The housing that carries a pump's overhung shaft is yours; 300 a year.

Datum is the back face of the pump cover, counting toward the motor. The cover has a 158 mm register, 6 mm deep, and four M10 tapped holes on a 196 mm circle, at 45° to the vertical. Bearings: 80 mm outside, from 76 to 110.9, which locates the shaft; 62 mm outside, from 185 to 201, which must float. A cap with an 80 mm spigot, four M6 bolts on a 93 mm circle and a 108 mm flange closes the front bearing at 66. Behind the rear one goes a lip seal, 47.6 × 6.35 mm. A prop takes an M8 bolt 81 mm below the shaft, against a face at 191. The coupling begins at 249.

The impeller, 55 mm in front of the datum, pushes 350 N sideways; thrust toward the motor is 900 N. The shaft seal may drip where the shaft leaves the cover, at 24. That place must be visible, but out of reach of fingers.

The impeller runs in fine gaps, so the register and both bearing seats must share one axis. A single sand-cast iron piece allows that: spigot and seats are cut in one chucking.

The sideways 350 N acts 148 mm ahead of the front bearing, and the bearings are 99.6 mm apart. That puts 872 N on the front one and 522 N on the rear one. A barrel 103 mm across with 9.5 mm walls joins the seats.

The front bearing rests on a shoulder that takes the 900 N. The rear seat runs 5 mm further back than its bearing, so the shaft can grow with heat.

Toward the cover the barrel widens into a lantern, 160 to 166 mm across with walls of 10 to 11 mm. Five slots at each side, at most 8 mm wide, show whether the seal drips and keep fingers out. A 10 mm hole below lets drips fall. One of 12 mm would also let a finger in: the shaft turns 65 mm above its mouth, and ISO 13857 asks 80 mm behind a round hole of that size. Behind one of 10 mm, 20 mm is enough. The lug under the barrel is tapped M8 for the prop.

The model, in FreeCAD:

```python
"""Bearing frame. x runs along the shaft, away from the motor, and z is up; the cover's back face, the brief's datum, lies at x = -71."""

import math
import FreeCAD as App
import Part
from FreeCAD import Vector

M6 = (6, 1, 5)
M8 = (8, 1.25, 6.8)
M10_CLEAR = 11
STOCK = 3
JOINT_X = -60
COVER_T = 11
COVER_FRONT = JOINT_X
COVER_BACK = COVER_FRONT - COVER_T
REGISTER_D, FRAME_FLANGE_T, FRAME_BOLT_R, CORNER_ANGLES = 158, 12, 98, range(45, 360, 90)
FRAME_END, BARREL_END, BARREL_R, NOSE_R, LANTERN_X, LANTERN_R = -293, -264, 51.5, 40.5, -147, 79
LUG_X, LUG_T, LUG_DROP, LUG_BOLT_DROP = -262, 14, 94, 81
NAME_PAD_XS, NAME_PAD_W = (-244, -166), 30  # on top of the barrel
WINDOW_X, WINDOW_SLOT, WINDOW_PITCH, WINDOW_SLOTS, WINDOW_FROM = -111.5, (43, 8), 16, 5, 56  # in the lantern, too narrow for a finger
REGISTER_L = 5
DRIP_X = -95
DRIP_HOLE = 10  # a wider one would let a finger reach the shaft
REGISTER_PLAY = 0.03  # H7/h7 of the spigot in the cover's register, which keeps the impeller centred
BLIND_M6 = (12, 15)
FIXED_BEARING, FIXED_FRONT = (35, 80, 34.9, 49.4), -147  # 3307: bore, outside, width, over the inner ring
FREE_BEARING, FREE_X = (30, 62, 16, 40.2), -272  # 6206
CAP_X = -137
CAP_D = 108
CAP_BOLT_R = 46.5
REAR_LIP = (28.575, 47.6, 6.35)

AXIS = Vector(1, 0, 0)
SEAM_ANGLE = 60  # from +y towards +z, clear of windows, name pad and bolts


def polar(r, angle):
    """y and z at radius r from the shaft."""
    return -r * math.sin(math.radians(angle)), r * math.cos(math.radians(angle))


def outline(corners):
    """A closed wire in XY through corners (u, v) or (u, v, radius)."""
    points = [Vector(corner[0], corner[1], 0) for corner in corners]
    bends = []
    for i, corner in enumerate(corners):
        at = points[i]
        if corner[2:]:
            radius = corner[2]
            back = (points[i - 1] - at).normalize()
            ahead = (points[(i + 1) % len(points)] - at).normalize()
            half = back.getAngle(ahead) / 2
            reach = radius / math.tan(half)
            inward = (back + ahead).normalize()
            bends.append((at + back * reach, at + inward * (radius / math.sin(half) - radius), at + ahead * reach))
        else:
            bends.append((at,))
    edges = []
    for bend, following in zip(bends, bends[1:] + bends[:1]):
        if len(bend) == 3:
            edges.append(Part.Arc(*bend).toShape())
        edges.append(Part.LineSegment(bend[-1], following[0]).toShape())
    return Part.Wire(edges)


def both_sides(corners):
    """The corners of one half, followed by their mirror image across u = 0."""
    return [*corners, *[(-u, *rest) for u, *rest in reversed(corners) if u]]


def round_shaft(corners):
    """The solid of revolution whose half section lies between corners (x, r) and the shaft's axis."""
    section = Part.Face(outline([(corners[0][0], 0), *corners, (corners[-1][0], 0)]))
    section.rotate(Vector(0, 0, 0), AXIS, SEAM_ANGLE)
    return section.revolve(Vector(0, 0, 0), AXIS, 360)


def tapped(thread, depth, drilled):
    """The room of a tapped hole that goes towards -x from x = 0, with the drill's point."""
    major, _, core = thread
    section = Part.Face(outline([(1, 0), (1, major / 2), (-depth, major / 2), (-depth, core / 2), (-drilled, core / 2), (-drilled - 0.3 * core, 0)]))
    return section.revolve(Vector(0, 0, 0), AXIS, 360)


FIXED_X = FIXED_FRONT - FIXED_BEARING[2]
FREE_FRONT = FREE_X + FREE_BEARING[2]
FRAME_FLANGE_X, FRAME_FRONT = COVER_BACK - FRAME_FLANGE_T, COVER_BACK + REGISTER_L
FRAME_FLANGE_R, FRAME_SPIGOT_R, FRAME_THROAT_R = FRAME_BOLT_R + 13, (REGISTER_D - REGISTER_PLAY) / 2, 20
FIXED_R, FREE_R, REAR_LIP_R = FIXED_BEARING[1] / 2, FREE_BEARING[1] / 2, REAR_LIP[1] / 2
CAP_PAD_R, LANTERN_BORE_R = CAP_D / 2 + 2, 72
FRAME_NOSE = [(FRAME_END, NOSE_R, 6), (BARREL_END, NOSE_R, 2), (BARREL_END, BARREL_R, 8)]
FRAME_FLANGE_BACK = [(FRAME_FLANGE_X, LANTERN_R + 4, 3), (FRAME_FLANGE_X, FRAME_FLANGE_R - 1), (FRAME_FLANGE_X + 1, FRAME_FLANGE_R)]
FRAME_SPIGOT = [(FRAME_FRONT, FRAME_SPIGOT_R - 1), (FRAME_FRONT - 1, FRAME_SPIGOT_R), (COVER_BACK, FRAME_SPIGOT_R, 0.5),
                (COVER_BACK, FRAME_FLANGE_R - 0.5), (COVER_BACK - 0.5, FRAME_FLANGE_R)]
CAP_PAD = [(CAP_X + STOCK + 1, CAP_PAD_R + 3), (CAP_X, CAP_PAD_R + 3)]
FIXED_SEAT = [(CAP_X, FIXED_R + 0.7), (CAP_X - 2, FIXED_R), (FIXED_X, FIXED_R, 0.8), (FIXED_X, FIXED_R - 6)]
FREE_SEAT = [(FREE_FRONT + 6, FREE_R + 2), (FREE_FRONT + 2, FREE_R), (FREE_X - 5, FREE_R, 0.8), (FREE_X - 5, FRAME_THROAT_R - 1)]
REAR_LIP_SEAT = [(FRAME_END, REAR_LIP_R + 0.5), (FRAME_END + 1, REAR_LIP_R), (FRAME_END + REAR_LIP[2], REAR_LIP_R, 0.5),
                 (FRAME_END + REAR_LIP[2], FRAME_THROAT_R), (FREE_X, FRAME_THROAT_R)]
LUG_SECTION = both_sides([(0, -LUG_DROP), (16, 0.4 - LUG_DROP, 4), (19, -52, 16), (33, -36)])


def frame_body():
    """Nose, barrel, lantern and flange, solid, with the lug below and the pad on top. It parts at y = 0."""
    front, (pad_start, pad_end), pad_half = LUG_X + LUG_T, NAME_PAD_XS, NAME_PAD_W / 2
    body = round_shaft([*FRAME_NOSE, (LANTERN_X - 1, BARREL_R, 6), (LANTERN_X + 1, LANTERN_R, 18), *FRAME_FLANGE_BACK, *reversed(FRAME_SPIGOT)])

    section = Part.Face(outline(LUG_SECTION))
    section.Placement = App.Placement(Vector(LUG_X, 0, 0), App.Rotation(Vector(1, 1, 1), 120))  # u along y, v along z
    lug = section.extrude(Vector(2 * LUG_T, 0, 0))
    lug = lug.common(round_shaft([(LUG_X, 100), (front - 1, 100), (front + 2.5, BARREL_R + 1, 7), (front + 13, BARREL_R - 2)]))
    lug = lug.removeSplitter()
    lug = lug.makeFillet(2.5, [edge for edge in lug.Edges if all(front - 1 < vertex.X < front + 12 for vertex in edge.Vertexes)])

    rims = []
    for x0, x1, half, z in ((pad_start - 3, pad_end + 3, pad_half + 3, BARREL_R - 5), (pad_start, pad_end, pad_half, BARREL_R + 2)):
        rim = outline([(x0, -half, 3), (x1, -half, 3), (x1, half, 3), (x0, half, 3)])
        rims.append(rim.translated(Vector(0, 0, z)))
    dome = Part.makeCylinder(100, 300)
    dome.Placement = App.Placement(Vector(LANTERN_X - 150, 0, BARREL_R + 1.5 - 100), App.Rotation(Vector(0, 1, 0), 90))
    pad = Part.makeLoft(rims, True, False).common(dome)

    return body.fuse(lug).fuse(pad).removeSplitter()


def frame_room():
    """What the core leaves free in lantern, barrel and nose, with stock in the seats"""
    fixed, free, throat = FIXED_R - STOCK, FREE_R - STOCK, FRAME_THROAT_R - STOCK
    return round_shaft([(FRAME_FRONT + 1, LANTERN_BORE_R), (FRAME_FRONT, LANTERN_BORE_R), (CAP_X - 2, 70, 8), (CAP_X - 2, CAP_PAD_R + 2, 3),
                        (CAP_X + STOCK, CAP_PAD_R - STOCK), (CAP_X + STOCK, fixed), (FIXED_X + STOCK + 2, fixed), (FIXED_X + STOCK, 35), (FIXED_X - 8, 35, 2),
                        (FIXED_X - 12, 42, 4), (FREE_FRONT + 8, 42, 5), (FREE_FRONT + 2.5, free), (FREE_X - 5 + STOCK, free, 3), (FREE_X - 5 + STOCK, throat),
                        (FRAME_END, throat)])


def lantern_windows():
    """A barred one at each side, through which the seal is watched; they draw from the core's parting."""
    length, width = WINDOW_SLOT
    left, right = WINDOW_X - (length - width) / 2, WINDOW_X + (length - width) / 2
    depth = LANTERN_R + 4 - WINDOW_FROM
    ends = []
    for y, r in ((-WINDOW_FROM, width / 2), (-WINDOW_FROM - depth, width / 2 - depth * math.tan(math.radians(1.5)))):
        ends.append(Part.Wire([
            Part.LineSegment(Vector(left, y, -r), Vector(right, y, -r)).toShape(),
            Part.Arc(Vector(right, y, -r), Vector(right + r, y, 0), Vector(right, y, r)).toShape(),
            Part.LineSegment(Vector(right, y, r), Vector(left, y, r)).toShape(),
            Part.Arc(Vector(left, y, r), Vector(left - r, y, 0), Vector(left, y, -r)).toShape(),
        ]))
    slot = Part.makeLoft(ends, True, True)
    windows = []
    for side in (slot, slot.mirror(Vector(0, 0, 0), Vector(0, 1, 0))):
        for row in range(WINDOW_SLOTS):
            windows.append(side.translated(Vector(0, 0, (row - (WINDOW_SLOTS - 1) / 2) * WINDOW_PITCH)))
    return windows


frame = frame_body()
frame = frame.cut(frame_room())
frame = frame.cut(lantern_windows())
for seat in (CAP_PAD + FIXED_SEAT, FREE_SEAT, REAR_LIP_SEAT):
    frame = frame.cut(round_shaft(seat))

holes = [Part.makeCylinder(DRIP_HOLE / 2, 2 * 15, Vector(DRIP_X, 0, -LANTERN_R - 15))]  # lets seal leakage drip out
for angle in CORNER_ANGLES:
    holes.append(tapped(M6, *BLIND_M6).translated(Vector(CAP_X, *polar(CAP_BOLT_R, angle))))
for angle in CORNER_ANGLES:
    holes.append(Part.makeCylinder(M10_CLEAR / 2, FRAME_FLANGE_T, Vector(FRAME_FLANGE_X, *polar(FRAME_BOLT_R, angle)), AXIS))
holes.append(Part.makeCylinder(M8[0] / 2, 2 * LUG_T, Vector(LUG_X, 0, -LUG_BOLT_DROP), AXIS))
frame = frame.cut(holes)

result = frame
Part.show(result)
```
